Needed: 100,000 covers a year that close a quadcopter's front right arm from below and carry its landing foot. Datum: motor axis at x 0, y 0, x outward, z from the floor, in mm.

- The arm is an open channel, 9.2 wide inside, ending in a round cup of 17.4 inside diameter at the motor.
- Its lower edge lies at z 32.6, and rises between x −53.5 and −57 to z 36.2. There the channel narrows to y −4.1 to 1.4 and passes a 9.4 mm hinge eye at (−71, 2.9).
- Screw bosses of the arm, for 1.4 mm screws, end at z 34.9 at (−46, 0.8) and (−3, ±5.4).
- Ribs in the arm, on which the cover bears, end at z 33.75: a pair at x −16 and a pair at x −30, from y ±3.45 outward, and two in the cup, from 7.3 mm off its axis, at 40° to either side of x. One more, at (−60, 1.1), ends at z 37.35.
- Motor screw heads reach down to z 39 in the cup.
- Three motor wires, 1 mm thick, come down into the cup at x −7.2, y −1.6 to 1.6. They run along the channel, no lower than z 35.5, and out past the hinge eye.
- The soft foot is 8.5 high, 7.2 across its top, with a bore 3.4 wide and 6.8 deep. It stands on z 0 under the motor and is pushed on without glue.
- Loads on the foot: 15 N upward, 8 N sideways.

The leg's bending has to get into the arm, and a flat strip alone would flex at the leg's root. So half of the leg's tube carries on 4.8 mm up into the cup, and two ribs, 1.2 mm thick, run from it past the screws to x −27. They stay 1.6 mm below the motor screws.

The leg tapers from 11.2 to 7.2 mm and is hollow, with a wall of about 1.3 mm. 8 N sideways at the floor gives 261 N mm at its top, only 3 MPa. The thinnest place is the 3.8 mm spigot for the foot, at 8 × 8.5 / 5.4 = 13 MPa, which ABS bears. Four small ribs on the spigot grip the foot's bore.

Strip and leg are one moulding. The strip is 1.1 mm thick, follows the arm's lower edge with 0.15 mm of play, and has a spine along its inside. Screw heads sit in wells, which stand out below the cup as two round nubs.

The part in FreeCAD (millimetres):

```python
"""Front right cover."""

import FreeCAD as App
import Part
from FreeCAD import Vector
from math import copysign, cos, radians, sin, tan

WALL = 1.2
THIN = 1.1  # walls of the arm and its cover
RIB = 1.0
DRAFT = 0.7
PLAY = 0.15
SIDES = (1, -1)
SMALL_CLEAR = 1.6
SMALL_WELL = 3.0
CUP_R = 9.8
FRONT = dict(hinge=(-71, 2.9), half=5.7, neck_side=3.8, ramp=(-57, -53.5),
             bottom=32.6, neck_bottom=36.2, neck_top=43.3,
             eye_r=4.7, walls=(1.6, 2.4), root=(-54, -49.5), screw=(-46, 0.8))
LEG_AT, LEG_TOP_D, FOOT_D, FOOT_H, SPIGOT_D, SPIGOT_H = (3.7, 0.5), 11.2, 5.8, 8.5, 3.8, 6.5
LEG_RIB_V, LEG_RIB_H, LEG_RIB_END = 2.6, 4.8, -27
CUP_SCREWS, NUB_D, NUB_H = [(-3, 5.4), (-3, -5.4)], 5.4, 2  # their wells stand out under each cup
WELL_H = 1.3  # depth of the screw wells in an arm's cover
SPINE_V, SPINE_H = -0.5, 1.1  # the rib along a cover


def oblong(x0, x1, y0, y1):
    return [(x0, y0), (x1, y0), (x1, y1), (x0, y1)]


def polar(r, angle, about=(0, 0)):
    return about[0] + r * cos(radians(angle)), about[1] + r * sin(radians(angle))


def turns(corners):
    """Each corner with its radius and the directions of the sides that arrive and leave."""
    points = [Vector(c[0], c[1], 0) for c in corners]
    for k, (c, p) in enumerate(zip(corners, points)):
        yield p, c[2] if len(c) > 2 else 0, (p - points[k - 1]).normalize(), (points[(k + 1) % len(points)] - p).normalize()


def inset(corners, by):
    """The outline that runs a distance inside this one."""
    way = copysign(1, sum(a[0] * b[1] - a[1] * b[0] for a, b in zip(corners, [*corners[1:], corners[0]])))
    moved = []
    for p, r, a, b in turns(corners):
        q = p + Vector(-a.y - b.y, a.x + b.x, 0) * (way * by / (1 + a.dot(b)))
        moved.append((q.x, q.y, r and max(r - by * copysign(1, way * a.cross(b).z), 0.3)))
    return moved


def outline(corners, z):
    """The wire of a polygon with rounded corners, at a height."""
    bends = []
    for p, r, a, b in turns(corners):
        p = p + Vector(0, 0, z)
        half = a.getAngle(b) / 2
        if r:
            middle = p + (b - a).normalize() * (r * (1 / cos(half) - 1))
            bends.append((p - a * (r * tan(half)), middle, p + b * (r * tan(half))))
        else:
            bends.append((p,))
    edges = []
    for bend, following in zip(bends, [*bends[1:], bends[0]]):
        if len(bend) == 3:
            edges.append(Part.Arc(*bend).toShape())
        edges.append(Part.LineSegment(bend[-1], following[0]).toShape())
    return Part.Wire(edges)


def pad(corners, start, end, draft=DRAFT):
    """An outline drawn out from one height to another, narrowing by its draft on the way."""
    narrowed = inset(corners, abs(end - start) * tan(radians(draft)))
    return Part.makeLoft([outline(corners, start), outline(narrowed, end)], True, True)


def pins(places, d, start, end, draft=DRAFT):
    """Round bosses of diameter d at the start, which narrow by their draft toward the end."""
    height, low = abs(end - start), min(start, end)
    radii = [d / 2, d / 2 - height * tan(radians(draft))][:: 1 if end > start else -1]
    if draft:
        return [Part.makeCone(*radii, height, Vector(x, y, low)) for x, y in places]
    return [Part.makeCylinder(d / 2, height, Vector(x, y, low)) for x, y in places]


def across(profile, reach=60):
    """A side profile (u, z) drawn out to both sides."""
    points = [Vector(u, -reach, z) for u, z in profile]
    return Part.Face(Part.makePolygon([*points, points[0]])).extrude(Vector(0, 2 * reach, 0))


def underside(arm, lift=0):
    """The line (u, z) of an arm's lower edge."""
    (neck_u, beam_u), shift = arm["ramp"], 0.35 * lift
    return [(-90, arm["neck_bottom"] + lift), (neck_u + shift, arm["neck_bottom"] + lift), (beam_u + shift, arm["bottom"] + lift), (20, arm["bottom"] + lift)]


def channel_plan(arm):
    """The inside of an arm, whose walls thicken toward the eye."""
    (u, v), (thick, thin), side = arm["hinge"], arm["root"], arm["half"] - THIN
    near, far = arm["walls"][0] - arm["half"], arm["neck_side"] - arm["walls"][1]
    beam = [(-CUP_R - THIN, -side), (-CUP_R - THIN, side), (thin, side), (thick, far)]
    heel = u - 7.2 + THIN
    return [*beam, (u + 9, far), (u + 3, v - 3.5), (u - 3, v - 2.4), (heel, v - 2.4), (heel, -side, 6 - THIN - 0.2), (u + 5, near), (thick, near), (thin, -side)]


def cover_screws(arm):
    """Each screw of an arm's cover: its place, and the height on which its head bears."""
    return [(at, arm["bottom"] + WELL_H) for at in (arm["screw"], *CUP_SCREWS)]


def leg_d(z):
    return FOOT_D + (LEG_TOP_D - FOOT_D) * z / FRONT["bottom"]


def cone(at, low, high):
    """A cone between two (height, diameter)."""
    return Part.makeCone(low[1] / 2, high[1] / 2, high[0] - low[0], Vector(*at, low[0]))


def cover_spine(arm):
    """The rib along the inside of a cover, from the neck down the ramp to the leg's ribs."""
    spine = pad(oblong(arm["hinge"][0] + 9, LEG_RIB_END + 8, SPINE_V - THIN / 2, SPINE_V + THIN / 2), arm["bottom"], arm["neck_top"], 0)
    return spine.common(across([*underside(arm, THIN / 2), *underside(arm, THIN + SPINE_H)[::-1]]))


def leg_root():
    """Half of the leg's tube goes on up into the cup, and two deep ribs carry its bending past the screws into the beam."""
    bottom, top = FRONT["bottom"] + THIN / 2, FRONT["bottom"] + LEG_RIB_H
    root = pins([LEG_AT], LEG_TOP_D - 0.2, bottom, top)[0]
    for way in SIDES:
        root = root.fuse(pad(oblong(LEG_RIB_END, LEG_AT[0], way * LEG_RIB_V - WALL / 2, way * LEG_RIB_V + WALL / 2), bottom, top, 0.55))
    (u, v), _ = CUP_SCREWS
    root = root.fuse(pad(oblong(u, LEG_AT[0] - 1, -v - 1, v + 1), bottom, FRONT["bottom"] + WELL_H + RIB - 0.1)).removeSplitter()
    return root.common(across([(LEG_RIB_END, bottom), (LEG_AT[0] + 1, bottom), (LEG_AT[0] - 1, top), (-CUP_R, top), (LEG_RIB_END, bottom + THIN)]))


arm = FRONT

bottom = arm["bottom"]
part = pad(inset(channel_plan(arm), PLAY), bottom, arm["neck_top"], 0)
part = part.fuse(pad(inset(oblong(-14, 0, -arm["half"], arm["half"]), THIN + PLAY), bottom, arm["neck_top"], 0))
part = part.fuse(pins([(0, 0)], 2 * (CUP_R - THIN - PLAY), bottom, arm["neck_top"], 0)).removeSplitter()
part = part.common(across([*underside(arm), *underside(arm, THIN)[::-1]]))
part = part.fuse(cover_spine(arm)).removeSplitter()
part = part.cut(pins([arm["hinge"]], 2 * (arm["eye_r"] + PLAY), bottom, arm["neck_top"], 0))
part = part.fuse(leg_root()).removeSplitter()
part = part.fuse(cone(LEG_AT, (FOOT_H, leg_d(FOOT_H)), (bottom, LEG_TOP_D))).removeSplitter()
part = part.fuse(pins([LEG_AT], SPIGOT_D, FOOT_H, FOOT_H - SPIGOT_H, 0.5)).removeSplitter()
part = part.fuse(pins([polar(SPIGOT_D / 2 - 0.25, a, LEG_AT) for a in range(0, 360, 90)], 1, FOOT_H, FOOT_H - SPIGOT_H + 1, 0.5)).removeSplitter()  # ribs that grip the foot
part = part.cut(cone(LEG_AT, (FOOT_H + WALL, leg_d(FOOT_H) - 2.4), (bottom + THIN, LEG_TOP_D - 2.6)))
part = part.cut(pins([LEG_AT], LEG_TOP_D - 2.6, bottom + THIN, bottom + LEG_RIB_H, -DRAFT))
part = part.fuse(pins(CUP_SCREWS, NUB_D, bottom, bottom - NUB_H, 5)).removeSplitter()
for at, head in cover_screws(arm):
    part = part.fuse(pins([at], SMALL_WELL + 1.8, head - WELL_H + THIN, head + RIB)).removeSplitter()
    part = part.cut(pins([at], SMALL_WELL, head, bottom - NUB_H, -0.55))
    part = part.cut(pins([at], SMALL_CLEAR, head, head + RIB, 0))

result = part.removeSplitter()
Part.show(result)
```
